The lower front of a sliding aluminium lift column gets knocked and scuffed in daily work. Give it a replaceable face.

Measure from the column's lower end and centreline. The front is flat over 134 mm of width. It has M5 threads on the centreline at 105 and 390 mm, in a wall 6 mm thick. A second, longer face begins at 511 mm, and the lowest 80 mm stay free.

At the bottom of each stroke this area hangs in the open; on the way up it passes through a window whose edge stands 10 mm in front of the column. Screw heads must pass too.

There is no working load. Fitters should change it with a hex key. We need 12 a year.

Little room and plenty of scuffing call for thin, hard sheet that needs no paint. I choose 1.5 mm stainless 304, cut flat by laser.

With button-head M5 screws the stack stands 1.5 + 2.75 = 4.25 mm proud, which leaves 5.75 mm to the window's edge.

The strip is 430 mm long and ends 1 mm below its upper neighbour. At 100 mm wide it stays on the flat of the column, 17 mm from each edge. Two plain 5.5 mm holes, 25 and 310 mm from its lower end, match the threads.

There are no bends and no countersinks, which sheet this thin could not hold. Two screws release it.

CAD program (build123d, mm):

```python
"""Short strip, lying flat: y runs up the column from the strip's lower end, which is 80 above the column's; x = 0 is the centreline, and z = 0 the back."""

from functools import cache
from build123d import *

CLEAR = {4: 4.5, 5: 5.5, 6: 6.6, 8: 9, 10: 11, 12: 13.5, 16: 17.5, 20: 22}
STRIP_W = 100
STRIP_T = 1.5
STRIP_SHORT = 430
SHORT_STRIP_SCREWS = (25, 310)


def pierce(d, points):
    with Locations(*points):
        Circle(d / 2, mode=Mode.SUBTRACT)


def wear_strip(length, screws):
    with BuildPart() as strip:
        with BuildSketch():
            Rectangle(STRIP_W, length, align=(Align.CENTER, Align.MIN))
            pierce(CLEAR[5], [(0, h) for h in screws])
        extrude(amount=STRIP_T)
    return strip.part


@cache
def make_short_strip():
    return wear_strip(STRIP_SHORT, SHORT_STRIP_SCREWS)


result = make_short_strip()
```
